We need 200,000 plates a year for the overload clutch of a small toy drive: the plate turns with a steel shaft, takes 24 mN·m from a loose gear that rests on it, and lets that gear slip near 36 mN·m. With the gear's resting face as Z 0, the shaft is knurled, 2.4 mm across the crests, from Z -3.25 up to it, thinner below that, and steps out to 3.0 mm exactly there; the top of a fixed bearing is at Z -4.0, and the nearest fixed post stands 9 mm from the axis. The gear is a plastic disc with a root diameter of 17 mm, its underside can be shaped to match up to 0.7 mm deep, and a spring holds it down with 5 N.

Slip torque comes from the spring, the radius and the slope of the ridges. With 5 N at 4 mm mean radius and 45-degree flanks, the torque without friction is 20 mN·m. Friction on the flanks raises it by half or more, which should land above the 24 that must pass and near the 36 wanted. That has to be tested.

So the plate is 10.8 mm across and 2 mm thick, with six ridges from 2.9 to 5.1 mm radius. They are 0.6 mm high, inside the depth the gear allows.

The plate must never turn on the shaft before the ridges slip. A 6 mm hub runs down to Z -3.85, so its bore covers the whole 2.4 mm seat, and 0.15 mm is left above the bearing. The bore is 2.3 mm on the shaft's knurled 2.4 mm, and pressing stops at the step, so the spring's length is right without a gauge.

Moulded acetal gives ridges, hub and bore in one shot.

The model, in FreeCAD:

```python
"""Clutch plate. Z = 0 is the face that carries the output gear, and stops on the shaft's shoulder."""

import math

import FreeCAD as App
import Part
from FreeCAD import Vector

DRAFT = 0.6
KNURL_GRIP = 0.1
BEARING_TOP = 26
OUTPUT_Z = 30
RAMPS, RAMP_H, CLUTCH_R = 6, 0.6, 5.4
SEAT_D = 2.4
HUB_D = 6


def slope(degrees):
    return math.tan(math.radians(degrees))


def bore(d, z0, z1, lead=0.2):
    """A shaft's hole, with a lead-in at both ends."""
    r = d / 2
    low = Part.makeCone(r + lead, r, 0.3, Vector(0, 0, z0))
    middle = Part.makeCylinder(r, z1 - z0 - 0.6, Vector(0, 0, z0 + 0.3))
    high = Part.makeCone(r, r + lead, 0.3, Vector(0, 0, z1 - 0.3))
    return low.multiFuse([middle, high])


def ramps(z, inner, outer):
    """The clutch's ridges, with flanks at 45 degrees."""
    corners = [(-RAMP_H - 0.6, z - 0.3), (RAMP_H + 0.6, z - 0.3), (0.3, z + RAMP_H), (-0.3, z + RAMP_H)]
    points = [Vector(inner, y, height) for y, height in corners]
    section = Part.Face(Part.makePolygon(points + points[:1]))
    ridge = section.extrude(Vector(outer - inner, 0, 0))
    return [ridge.rotated(Vector(0, 0, 0), Vector(0, 0, 1), 360 * k / RAMPS) for k in range(RAMPS)]


CLUTCH_T, CLUTCH_HUB = 2, OUTPUT_Z - BEARING_TOP - 0.15

plate = Part.makeCylinder(CLUTCH_R, CLUTCH_T, Vector(0, 0, -CLUTCH_T))
hub_h = CLUTCH_HUB - 1
hub = Part.makeCone(HUB_D / 2, HUB_D / 2 - hub_h * slope(DRAFT), hub_h, Vector(0, 0, -1), Vector(0, 0, -1))

part = plate.multiFuse([hub] + ramps(0, 2.9, CLUTCH_R - 0.3))
part = part.cut(bore(SEAT_D - KNURL_GRIP, -CLUTCH_HUB, 0, 0.05))

result = part.removeSplitter()
Part.show(result)
```
